A 4 kg wire feeder rides behind a welding robot's elbow, and this bracket carries it. The datum is the outer face of the elbow's rear cover, where the forearm axis passes through: x forward, y sideways, z up.

Four M6 threads behind that cover lie on R58, at 20°, 90°, 160° and 215° from y. A torch cable with its grommet, 38 mm across, passes through at the axis. The feeder stands on an insulating pad whose underside is at z = −62. Its four M6 feet are at x = −96 and −166, y = ±28, in 8 mm insulating bushes. They must shift by ±4 mm along x, to set the cable's slack.

A saddle for a 14 mm cable needs an upright face at y = −83, with M4 screws at x = −130, z = −93 and −127. The cast lower arm swings past that face as the elbow turns, about an axis along y at x = −36, z = −200. At y = −83 the arm reaches about R101.2 from this axis, and the bracket must stay clear of it.

The feeder's centre of gravity is at x = −131. Reckon with 3 g. 1,200 a year, light, in spatter.

One bent sheet can give all three faces: a wall on the elbow, a shelf for the feeder and an apron for the saddle. It is 5 mm 5052-H32 aluminium, which is light and bends well at a 7 mm inside radius. It is laser-cut, bent twice, tapped, tumbled and painted.

The feeder loads the wall with 4 × 9.81 × 3 × 0.131 = 15.4 N m. The wall is 128 mm wide, but a 72 mm eye for the cable and the side screws leave about 55 mm. There the stress is 15,400 / (55 × 5² / 6) = 67 MPa, about a third of the yield stress.

The shelf has four slots, 18 × 8.5 mm. An 8 mm bush slides 5 mm each way in them. The apron hangs from the shelf's side and tapers downward to the saddle's two M4 threads. Its sloping edge stays R105.8 from the elbow joint's axis, so it passes the lower arm by about 4.6 mm. With the edge 6 mm further forward the gap would be only about 0.2 mm. A casting and a bent sheet can be out by more than that, and then they strike. The wall's upper corners are cut off by 36 mm, where no screw needs them.

The model, in build123d:

```python
"""Feeder bracket. The brief's datum lies at (36, 0, 200) here; the axes point the same way."""

import math
from typing import NamedTuple
from build123d import *

class Holes(NamedTuple):
    """Holes drilled from one side ("+X" ... "-Z"), starting at a level along that axis; points lie on the two other axes."""
    side: str
    level: float
    points: list
    d: float
    depth: float
    kind: str = "clear"  # clear, tapped, tapped through, reamed
    spot: float = 0  # counterbore or spot face, down to the level
    above: float = 0  # how far the metal may stand above the level
    fine: float = 0  # the pitch of a fine thread
    deep: float = 0  # how far the drill goes on, for a port
    tilt: tuple = (0, 0, 0)  # slanted holes: the piece is turned so far first
    point: float = 140  # the drill's point angle


def ring(circle, count, start=0, centre=(0, 0)):
    return [polar(circle / 2, start + 360 * k / count, centre) for k in range(count)]


def polar(radius, angle, centre=(0, 0)):
    return centre[0] + radius * math.cos(math.radians(angle)), centre[1] + radius * math.sin(math.radians(angle))


def grid(us, vs):
    return [(u, v) for u in us for v in vs]


ELBOW_OFFSET = 200
SHEET = 2
CLEAR = {3: 3.4, 4: 4.5, 5: 5.5, 6: 6.6, 8: 9, 10: 11, 16: 18}
J4_AXIS = (0, ELBOW_OFFSET)
ELBOW_REAR = 38
BRACKET_SCREWS = Holes("-X", ELBOW_REAR, [polar(58, a, J4_AXIS) for a in (20, 90, 160, 215)], 6, 13, "tapped")
SHELF, BRACKET_THICK, BRACKET_HALF, BRACKET_TOP, SHELF_END, BRACKET_BEND, BRACKET_EYE = 138, 5, 64, 268, -150, 7, 72
APRON, APRON_SIDE = [(-30, 124), (-94, 54, 8), (-106, 54, 8), (-106, 124)], -BRACKET_HALF - 2 * BRACKET_BEND - BRACKET_THICK  # its sloping edge clears the lower arm's swing
BRACKET_CORNER, APRON_SADDLE = 36, (-94, 90, 180)
FEEDER_FEET = grid((-130, -60), (-28, 28))
FEEDER_SLOT = (18, 8.5)
SADDLE_SPAN = 34
PLANES = {"X": Plane.YZ, "Y": Plane.XZ, "Z": Plane.XY}


def spot(axis, level, u=0, v=0):
    """The point at a level along an axis, with u and v on the two other axes."""
    return Vector({"X": (level, u, v), "Y": (u, level, v), "Z": (u, v, level)}[axis[-1]])


def closed(bends):
    """The face inside a chain of points and three-point arcs."""
    edges = []
    for bend, following in zip(bends, bends[1:] + bends[:1]):
        if len(bend) == 3:
            edges.append(Edge.make_three_point_arc(*bend))
        edges.append(Edge.make_line(bend[-1], following[0]))
    return Face(Wire(edges))


def rounded(before, corner, after, radius):
    """Start, middle and end of the arc that rounds a corner."""
    a, b = (before - corner).normalized(), (after - corner).normalized()
    half = math.radians(a.get_angle(b)) / 2
    leg = radius / math.tan(half)
    return [corner + a * leg, corner + (a + b).normalized() * (radius / math.sin(half) - radius), corner + b * leg]


def outline(corners):
    """A polygon of corners (u, v) or (u, v, radius)."""
    p = [Vector(c[:2]) for c in corners]
    return closed([rounded(p[k - 1], p[k], p[(k + 1) % len(p)], c[2]) if c[2:] and c[2] else [p[k]] for k, c in enumerate(corners)])


def block(axis, sketch, start, end, draft=0, edge=0):
    """A sketch extruded along an axis; it narrows by the draft toward its end, whose edge is rounded."""
    with BuildPart() as b:
        extrude(sketch, abs(end - start), dir=(0, 0, 1), taper=draft)
        if edge:
            fillet(b.faces().sort_by(Axis.Z)[-1].edges(), edge)
    plane = Plane(spot(axis, start), PLANES[axis[-1]].x_dir, PLANES[axis[-1]].z_dir)
    return plane * (b.solid() if plane.z_dir.dot(spot(axis, end - start)) > 0 else b.solid().mirror(Plane.XY))


def pad(axis, sketch, start, end, draft=0, edge=0):
    add(block(axis, sketch, start, end, draft, edge))


def pins(axis, points, d, start, end, mode=Mode.ADD):
    add([Solid.make_cylinder(d / 2, abs(end - start), Plane(spot(axis, start, *p), z_dir=spot(axis, end - start))) for p in points], mode=mode)


def saddle_holes(x, z, heading):
    return ring(SADDLE_SPAN, 2, heading + 90, (x, z))


def clearance(holes):
    return CLEAR[holes.d], holes.points


t, r, front = BRACKET_THICK, BRACKET_BEND, ELBOW_REAR - SHEET
edge = -BRACKET_HALF - r
with BuildPart() as p:
    pad("Y", outline([(SHELF_END, SHELF - t), (front, SHELF - t, r + t), (front, BRACKET_TOP), (front - t, BRACKET_TOP), (front - t, SHELF, r), (SHELF_END, SHELF)]), -BRACKET_HALF, BRACKET_HALF)
    chamfer(p.edges().filter_by(Axis.X).group_by(Axis.Z)[-1], BRACKET_CORNER)
    pad("X", outline([(edge + r, SHELF), (edge - r - t, SHELF, r + t), (edge - r - t, APRON[0][1]), (edge - r, APRON[0][1]), (edge - r, SHELF - t, r), (edge + r, SHELF - t)]), APRON[0][0], APRON[-1][0])
    pad("Y", outline(APRON), APRON_SIDE, APRON_SIDE + t)
    for d, points in clearance(BRACKET_SCREWS), (BRACKET_EYE, [J4_AXIS]):
        pins("X", points, d, front - t, front, Mode.SUBTRACT)
    pins("Y", saddle_holes(*APRON_SADDLE), 4, APRON_SIDE, APRON_SIDE + t, Mode.SUBTRACT)
    with BuildSketch(Plane.XY.offset(SHELF)):  # slots that set the torch cable's slack
        with Locations(*FEEDER_FEET):
            SlotOverall(*FEEDER_SLOT)
    extrude(amount=-t, mode=Mode.SUBTRACT)

result = p.part
```
